Carry a small petrol engine, and the clutch drum ahead of it, between two upright plates.

Datum: the crank axis at the engine's face; distances run forward.

- Engine: four M5 threads on a 78 mm circle at 45°, and a 62 mm pilot, 1.5 mm long. It weighs 1.9 kg, centred 60 mm behind the face.
- Drum: 58 mm across, from 2 to 20 mm. Its 10 mm shaft runs on to a belt pulley whose rear flange is at 43.5 mm.
- Belt: pulls up with 155 N at 54 mm, at up to 12,900 rpm.
- Plates: inner faces 110 mm apart, with M5 screws at 4.5 mm, 27 mm above and below the axis, in slots with 6 mm of travel.
- Two M4 jack screws come up from a tray 60 mm below, at 4.5 mm and 35 mm either side, to set belt tension.

60 a year.

Bearings, drum and engine must share one axis, so a single milled 6061 piece carries all three.

A 62 mm bore, 21 mm deep, takes the engine's pilot and leaves 2 mm around the drum. Ahead of it a 34 mm nose holds two 10 × 26 × 8 bearings side by side, against a lip with a 21 mm hole, and a circlip groove closes the seat. The nose ends at 42 mm, 1.5 mm short of the pulley, which keeps the belt's overhang small. The front bearing takes 155 × 27 / 8 = 520 N, about 900 hours at full speed.

The mounting flange is 110 × 70 × 9 mm and fills the gap between the plates. Four M5 threads, 11 mm deep, enter its side edges. Two M4 threads, 15 mm deep, in the lower edge take the jack screws. The flange is cut away at mid-height on both sides, where it carries no screws.

The part in CadQuery (millimetres):

```python
"""Clutch housing. Carries the engine between the side plates. Its z is the crank axis and runs rearward, with the engine's face at z = 130; its y points down."""

import cadquery as cq

LEAD_IN = 0.5
SIDE_X = 55
M5_CLEAR = 5.5
B6000 = (10, 26, 8)
CLUTCH_NOSE_Y, CLUTCH_BEARING_Y, DRUM_Y, ENGINE_Y, MOUNT_T, MOUNT_H, MOUNT_PITCH = 88, 91, 110, 130, 9, 70, 54
JACK_X = 35
JACK_THREAD = 15
DRUM_D = 58
ENGINE_PCD = 78
CLIP_D = 27.2
CLIP_GROOVE = 1.3
CLUTCH_SHELL_Y = DRUM_Y - 5
CLUTCH_ROOM = (DRUM_D + 4, DRUM_Y - 1)
LIP_D = 21
MOUNT_THREAD = 11
SIDES = (1, -1)


def rod(d, z, top):
    """A round boss, or the cutter of a bore, on the crank axis."""
    return cq.Workplane("XY", origin=(0, 0, z)).circle(d / 2).extrude(top - z)


def tapped(d, plane, points, depth):
    """Blind threads, with the drilled run-out under them."""
    pitch = {3: 0.5, 4: 0.7, 5: 0.8}[d]
    thread = cq.Workplane(plane).pushPoints(points).circle(d / 2).extrude(depth)
    drill = cq.Workplane(plane).pushPoints(points).circle((d - pitch) / 2).extrude(depth + 2 * pitch)
    return thread.union(drill)


CLUTCH_LIP = CLUTCH_BEARING_Y + 2 * B6000[2]
MOUNT_Z = ENGINE_Y - MOUNT_T / 2

plate = (
    cq.Workplane("XY", origin=(0, 0, MOUNT_Z))
    .box(2 * SIDE_X, MOUNT_H, MOUNT_T)
    .edges("|Z")
    .fillet(3)
)
for s in SIDES:
    notch = (
        cq.Workplane("XY", origin=(s * (SIDE_X + 4), 0, MOUNT_Z))
        .box(42, 34, MOUNT_T)
        .edges("|Z")
        .fillet(8)
    )
    plate = plate.cut(notch)

housing = (
    plate
    .union(rod(DRUM_D + 9, CLUTCH_SHELL_Y, ENGINE_Y))
    .union(rod(34, CLUTCH_NOSE_Y, DRUM_Y))
    .cut(rod(CLUTCH_ROOM[0], CLUTCH_ROOM[1], ENGINE_Y))
    .cut(rod(LIP_D, CLUTCH_NOSE_Y, ENGINE_Y))
    .cut(rod(B6000[1], CLUTCH_NOSE_Y, CLUTCH_LIP))
    .cut(rod(CLIP_D, CLUTCH_BEARING_Y - CLIP_GROOVE, CLUTCH_BEARING_Y))
)

bolts = (
    cq.Workplane("XY", origin=(0, 0, ENGINE_Y - MOUNT_T))
    .polarArray(ENGINE_PCD / 2, 45, 360, 4)
    .circle(M5_CLEAR / 2)
    .extrude(MOUNT_T)
)
housing = housing.cut(bolts)

# The lead-in of the bearing bore
housing = housing.faces("<Z").edges(cq.selectors.RadiusNthSelector(0)).chamfer(LEAD_IN)

for s in SIDES:
    side = cq.Plane(origin=(s * SIDE_X, 0, MOUNT_Z), xDir=(0, 1, 0), normal=(-s, 0, 0))
    housing = housing.cut(tapped(5, side, [(t * MOUNT_PITCH / 2, 0) for t in SIDES], MOUNT_THREAD))

jack = cq.Plane(origin=(0, MOUNT_H / 2, MOUNT_Z), xDir=(1, 0, 0), normal=(0, -1, 0))
housing = housing.cut(tapped(4, jack, [(s * JACK_X, 0) for s in SIDES], JACK_THREAD))

result = housing
```
